- Two a year are needed, one for each exoskeleton.
- It ties the tops of two back posts together and is the place where a harness is fixed later.
- Datum: midway between the posts, on their rear faces, at the height of their upper screws.
- Posts: 38.1 mm wide and 6.35 mm thick, centred at x ±48.5, ending 19 mm above the datum, with their outer top corners rounded to 15 mm. Each has two countersunk 6.6 mm holes at ±11 mm from its centre line.
- M6 × 12 screws come from the front, their heads 0.5 mm under the posts' front faces. The wearer is on that side.
- A harness pulls with up to 100 N, backward or forward, at the middle.
- Nothing limits the room behind. Dry laboratory.

Screws that enter from the wearer's side need a thread behind the posts. If the crosspiece itself is tapped, no nuts stand out at the back.

An M6 × 12 screw reaches 12 + 0.5 − 6.35 = 6.15 mm past the post, so 6.35 mm plate takes its whole reach, about one diameter of thread. Bending doesn't set the thickness: 100 N at the middle of a 97 mm span gives 2.4 Nm, or 9.5 MPa.

The plate is laser cut from 5052-H32, 135.1 × 38.1 mm, so it ends flush with the posts' outer edges and tops. The four M6 threads lie at ±37.5 and ±59.5 mm, with 5 mm of metal beyond the outer ones. The two upper corners are rounded to 15 mm, as they stand exposed behind the wearer.

The part in CadQuery (millimetres):

```python
"""Back crosspiece, drawn lying flat: Y is up, Z points to the wearer, and the posts' rear faces are at z = 6.35."""

import cadquery as cq

BAR_W = 38.1
STRAP_T = 6.35  # back frame
BACK_X = 48.5
BACK_R = 15
BACK_SCREW_X = 11
CROSS_HOLES = [side * BACK_X + x for side in (1, -1) for x in (-BACK_SCREW_X, BACK_SCREW_X)]

cross = (
    cq.Workplane("XY")
    .rect(2 * BACK_X + BAR_W, BAR_W)
    .extrude(STRAP_T)
    .edges("|Z and >Y")
    .fillet(BACK_R)
    .cut(
        cq.Workplane("XY")
        .pushPoints([(x, 0) for x in CROSS_HOLES])
        .circle(3)  # M6
        .extrude(STRAP_T)
    )
)

result = cross
```
